- Job: close the opening in a robot arm's elbow through which the cable is threaded at assembly.
- The elbow's end has a flat-bottomed recess, 74 mm square with corners of R27 and 5 mm deep. All depths count from the elbow's outer face.
- In the middle of the recess floor is a round opening of 56 mm.
- The recess floor is machined aluminium, then painted.
- Load: none but a finger's push. The elbow swings at up to 180°/s, and the lid must not rattle or come loose.
- Surroundings: indoor air with some dust. The lid is seldom taken off.
- 200 a year.

Nothing but a finger's push loads this lid, and it is rarely opened, so it needs no screws. It is a flat plate of 1 mm ABS with an adhesive back, laser-cut to shape with no tool to pay for.

The plate is 73.4 mm square with corners of R26.7, which leaves 0.3 mm all round in the recess for paint and cutting tolerance. Over the 56 mm opening it keeps a glued land of 8.7 mm at its narrowest, all the way round, so dust stays out and the plate cannot rattle.

It lies on the recess floor, 4 mm below the elbow's face, where a passing object does not catch its edge. With 0.3 mm round it, its edge gives no hold to a finger or a blade. To reach the cable, the arm is switched off, the plate is pierced in the middle with a short awl and pulled up with a hook, and a new one is stuck on.

CAD program (CadQuery, mm):

```python
"""Elbow lid. The plate that shuts the elbow's opening. z = 0 is its glued face, on the recess floor 5 mm below the elbow's outer face; z points out of the elbow."""

import cadquery as cq

CAP_BADGE = 1
ELBOW_LID = 74


def squircle(size, z=0.0, grown=0.0):
    """A rounded square of this size, with its edge moved outward by grown."""
    shape = (
        cq.Sketch()
        .rect(size + 2 * grown, size + 2 * grown)
        .vertices()
        .fillet(round(0.36 * size) + grown)
        .reset()
    )
    return cq.Workplane("XY").workplane(offset=z).placeSketch(shape)


size = ELBOW_LID

badge = squircle(size, 0, -0.3).extrude(CAP_BADGE)

result = badge
```
